- Job: stands one column of a palletizer's lifting portal on the floor and keeps it from tipping.
- Datum: floor level, middle of the column's inner face; x points away from the pallet, y to the rear.
- Column: channel section over x 0 to 150 and y -140 to +140, trimmed at the bottom to suit. Nothing may reach inward of x = 0, where the lifting carriage travels 13 mm away.
- A chain wheel's M16 axle bolt passes through the column's outer wall at y -58, z 100 and needs about 20 mm of vertical adjustment.
- Load: 3 kN down with 2 kN·m backwards. The carried layer's centre moves between y +1,090 and y -480.
- Floor: concrete, M16 anchors, mopped daily.
- 20 a year.

The layer's centre travels well outside the column, so the foot runs from 640 mm ahead to 1,250 mm behind. Both ends lie beyond the load, and the anchors are not alone in stopping a tip.

It is one laser-cut S235 sheet, 10 mm thick, folded to an L: a sole under the column and a wall against its outer face. That leaves the pallet's side clear and gives long weld seams. The wall is 240 mm high beside the column and falls to 80 mm at 300 mm from its middle, then to 55 mm at the ends.

If the heel alone takes the moment, it carries 2 / 1.25 = 1.6 kN. At the 80 mm knee that gives 1.6 x 0.95 = 1.5 kN·m on about 17,000 mm³, or 90 MPa.

A 40 x 17.5 mm upright slot gives the axle bolt 24 mm of travel. Four 18 mm holes take the anchors. The foot is painted with the column after welding.

The part in build123d (millimetres):

```python
"""Right foot."""

from functools import cache
from build123d import *

CLEAR = {4: 4.5, 5: 5.5, 6: 6.6, 8: 9, 10: 11, 12: 13.5, 16: 17.5}  # ISO 273 medium
COLUMN_W = 150
COLUMN_D = 280
COLUMN_Y = COLUMN_D / 2
FOOT_T, FOOT_BEND, FOOT_FRONT, FOOT_LIP, FOOT_KNEE, FOOT_GUSSET = 10, 12, -640, 55, (300, 80), 240
FOOT_REAR = 1250
FOOT_ANCHORS = (-570, -250, 400, 1180)  # for M16 floor anchors
SHAFT_Y = -58
SHAFT_Z = 2605
LIFT_PITCH = 19.05
LIFT_SPAN = 131.5 * LIFT_PITCH  # 282 links
LIFT_IDLER_Z = SHAFT_Z - LIFT_SPAN
RIGHT = (1, 0, 0)
REAR = (0, 1, 0)
FRONT = (0, -1, 0)
UP = (0, 0, 1)
ALONG = {"x": RIGHT, "y": REAR, "z": UP}
CUT, MIDDLE, ON_FLOOR = Mode.SUBTRACT, [(0, 0)], (Align.CENTER, Align.CENTER, Align.MIN)


def spot(axis, along, u=0, v=0):
    return {"x": (along, u, v), "y": (u, along, v), "z": (u, v, along)}[axis]


def across(axis, along):
    return Plane(spot(axis, along), x_dir=REAR if axis == "x" else RIGHT, z_dir=FRONT if axis == "y" else ALONG[axis])


def prism(axis, section, span, mode=Mode.ADD):
    extrude(across(axis, min(span)) * section, abs(span[1] - span[0]), dir=ALONG[axis], mode=mode)


def rod(axis, d, span, places=MIDDLE, mode=Mode.ADD):
    with Locations([Plane(spot(axis, min(span), *p), z_dir=ALONG[axis]).location for p in places]):
        Cylinder(d / 2, abs(span[1] - span[0]), align=ON_FLOOR, mode=mode)


def drill(axis, d, span, places=MIDDLE):
    rod(axis, d, span, places, CUT)


def slot(length, width, centre, angle=0):
    with BuildSketch() as sketch, Locations([centre]):
        SlotOverall(length, width, rotation=angle)
    return sketch.sketch


def folded(t, *points, inside=None):
    """Section of a sheet that lies to the left of a path; the inside radius is one thickness, if no other is given."""
    inside = inside or t
    path = [Vector(p) for p in points]
    ways = [(b - a).normalized() for a, b in zip(path, path[1:])]
    lefts = [Vector(-w.Y, w.X) for w in ways]
    edges = [Edge.make_line(path[k], path[k] + lefts[k] * t) for k in (0, -1)]
    for shift in (0, t):
        last = path[0] + lefts[0] * shift
        for corner, a, b, left_a, left_b in zip(path[1:], ways, ways[1:], lefts, lefts[1:]):
            radius = inside + t if a.cross(b).Z > 0 else -inside
            centre = corner + (left_a + left_b) * (radius / (1 + a.dot(b)))
            arc = [centre - n * (radius - shift) for n in (left_a, (left_a + left_b).normalized(), left_b)]
            edges += [Edge.make_line(last, arc[0]), Edge.make_three_point_arc(*arc)]
            last = arc[2]
        edges.append(Edge.make_line(last, path[-1] + lefts[-1] * shift))
    return Face(Wire(edges))


def handed(side):
    """Turns the right-hand piece under construction into the left-hand one."""
    if side < 0:
        mirror(about=Plane.YZ, mode=Mode.REPLACE)


def idler_slot():
    return slot(40, CLEAR[16], (SHAFT_Y, LIFT_IDLER_Z), 90)


@cache
def make_foot(side=1):
    out = COLUMN_W + FOOT_T
    with BuildPart() as foot:
        prism("y", folded(FOOT_T, (0, 0), (out, 0), (out, FOOT_GUSSET), inside=FOOT_BEND), (FOOT_FRONT, FOOT_REAR))
        with BuildSketch(Plane.YZ) as web:
            Polygon((FOOT_FRONT, 0), (FOOT_REAR, 0), (FOOT_REAR, FOOT_LIP), FOOT_KNEE, (COLUMN_Y, FOOT_GUSSET), (-COLUMN_Y, FOOT_GUSSET),
                    (-FOOT_KNEE[0], FOOT_KNEE[1]), (FOOT_FRONT, FOOT_LIP), align=None)
            fillet(web.vertices().filter_by_position(Axis.Y, FOOT_LIP, FOOT_GUSSET), 20)
        extrude(amount=out, mode=Mode.INTERSECT)
        prism("x", idler_slot(), (COLUMN_W, out), CUT)
        drill("z", 18, (0, FOOT_T), [(COLUMN_W / 2, y) for y in FOOT_ANCHORS])
        handed(side)
    return foot.part


result = make_foot(1)
```
